Each suspension arm of a delivery robot swings a few degrees on a pin held in an aluminium fork.

- The fork is 45 mm wide over its cheeks, with a 22.4 mm slot. Its holes are reamed to 12 mm.
- The arm turns on two bronze bushes of 12 mm bore, which fill 22 mm of the slot.
- Load across the pin: 1 kN in use, 3 kN for an instant at a door sill.
- An M5 set screw in one cheek keeps the pin from turning.
- The pin goes in from the outer side. It must not work its way out, and a technician must be able to remove it with hand tools.
- Wet floors; 800 a year.

A plain headed pin with a clip goes in from one side and comes out again without a press. It is turned from C45 and blackened, which hardly changes its fit. Blackening alone doesn't keep rust off on wet floors, and a rusted pin could seize in its holes, so the whole pin must be coated with water-resistant grease when it is fitted, and again at each service.

The shank is 11.96 mm, a sliding fit in holes and bushes. So the two cheeks, each 11.3 mm thick, are taken to carry it at their middles. If the 3 kN is spread over the slot, bending gives 3,000 × (22.4 + 2 × 11.3) / 8 / 168 = 100 MPa, which C45 takes without hardening.

The 16 mm head is 3 mm thick and stops against the outer cheek. The groove for a standard 9 mm clip begins 45.3 mm under the head and leaves the clip 0.1 mm of play, so the pin has 0.4 mm of end play on the 45 mm fork. The groove lies outside the cheeks, where the narrow neck carries no bending. Beyond it 3.5 mm of shank backs the clip, and a 0.5 mm chamfer leads the pin through the bushes.

The model, in FreeCAD:

```python
"""Pivot pin."""

import FreeCAD as App
import Part
from FreeCAD import Vector

PIVOT_D = 12
CLEVIS_W = 45
LEAD_IN = 0.5  # chamfer at the pin's end


def lathe(profile):
    """A profile of (radius, z) turned about the z axis."""
    points = [Vector(r, 0, z) for r, z in profile]
    face = Part.Face(Part.makePolygon(points + points[:1]))
    return face.revolve(Vector(0, 0, 0), Vector(0, 0, 1), 360)


def ring_groove(root, z0, z1):
    """A groove round a shaft on the z axis."""
    return lathe([(root / 2, z0), (root, z0), (root, z1), (root / 2, z1)])


PIN_HEAD_T = 3
PIVOT_PIN = (PIVOT_D - 0.04, CLEVIS_W + 5, 16, CLEVIS_W + 0.3, 9, 1.2)


def make_pin(d, length, head, groove, groove_d, groove_w):
    """z = 0 under its head."""
    pin = lathe([
        (0, PIN_HEAD_T),
        (head / 2 - 0.5, PIN_HEAD_T),
        (head / 2, PIN_HEAD_T - 0.5),
        (head / 2, 0),
        (d / 2, 0),
        (d / 2, LEAD_IN - length),
        (d / 2 - LEAD_IN, -length),
        (0, -length),
    ])
    return pin.cut(ring_groove(groove_d, -groove, -groove - groove_w))


result = make_pin(*PIVOT_PIN)
Part.show(result)
```
